Measuring barrel for a 25 µL syringe that lies in a digital holder. Lengths are from the plunger's zero position.

- The full 25 µL is drawn in 60 mm of stroke. The user must see the liquid and marks at each 0.25 µL.
- It holds water, ethanol or acetone at 10 to 80 °C and 68.9 bar.
- Needle end, 4 mm before zero: a PTFE ferrule of 2.44 mm diameter is pressed on the end face with about 100 N. The needle's 0.7 mm tail continues inside to 0.3 mm before zero. Little sample may remain around it.
- A steel hub with a 7.54 mm socket, 3.8 mm deep, carries the needle in line with the bore and takes the ferrule's reaction.
- The holder has 7.7 mm cradles, a shoulder 76.5 mm after zero and behind it a pocket 13.2 mm wide. A spring 2.2 mm behind the shoulder pushes forward with 6 N.
- It is taken out for washing. 2,000 a year.

A stroke of 60 mm for 25 µL sets the bore: 0.73 mm gives 0.419 mm² x 60 mm = 25.1 µL. Borosilicate capillary is clear, bears the solvents and comes with a precise bore. At 7.7 mm outside the wall is so thick that 68.9 bar puts only about 7 MPa in the bore's surface.

The flange and both mouths are formed in the flame. After annealing, the end face and a 7.5 mm pilot are ground true to the bore, so the hub's 7.54 mm socket sits within 0.02 mm of centre. The hub is glued there, outside the sample's path. Ferrule squeeze and pressure pull with 100 + 32 N on 89 mm², or 1.5 MPa.

The front mouth narrows from 1.8 mm to the bore in 0.9 mm and guides the needle's tail in; the ferrule can fill this cone. A longer cone behind leads the plunger in.

The flange is 13 x 2.2 mm, with a 0.5 mm root radius and rounded edges against cracks. Fired-on marks stand 0.6 mm apart.

The part in build123d (millimetres):

```python
"""Barrel. Along z from the zero mark. Ticks at each 0.25 uL, longer at each fifth and tenth."""

from build123d import *

STROKE = 60
DIVISIONS = 100
BORE = 0.73  # 25 uL in 60 mm
BARREL_D, FLANGE_D, FLANGE_T, FLANGE_ROOT = 7.7, 13, 2.2, 0.5
ZERO_X, FLANGE_X = -1, 75.5
TAIL_L = 4
MOUTH_D = 1.8
MOUTH_L = 0.9
HUB_PILOT = 7.5

r, flange = BARREL_D / 2, FLANGE_X - ZERO_X
with BuildPart() as barrel:
    with BuildSketch(Plane.XZ) as section:
        Polygon((MOUTH_D / 2, -TAIL_L), (HUB_PILOT / 2, -TAIL_L), (HUB_PILOT / 2, -0.15), (r, -0.15), (r, flange), (FLANGE_D / 2, flange), (FLANGE_D / 2, flange + FLANGE_T),
                (MOUTH_D / 2, flange + FLANGE_T), (BORE / 2, flange), (BORE / 2, MOUTH_L - TAIL_L), align=None)
        fillet(section.vertices().group_by(Axis.X)[-1], 0.9)
        fillet(section.vertices().sort_by_distance((r, flange))[0], FLANGE_ROOT)
    revolve(axis=Axis.Z)
    for every, sweep_angle in ((1, 70), (5, 100), (10, 140)):  # they are fired enamel, drawn as shallow grooves
        with BuildSketch(Plane.XZ.rotated((0, 0, -70 - sweep_angle))):
            with Locations(*[(r, STROKE * k / DIVISIONS) for k in range(0, DIVISIONS + 1, every)]):
                Rectangle(0.2, 0.15)
        revolve(axis=Axis.Z, revolution_arc=sweep_angle, mode=Mode.SUBTRACT)

result = barrel.part
```
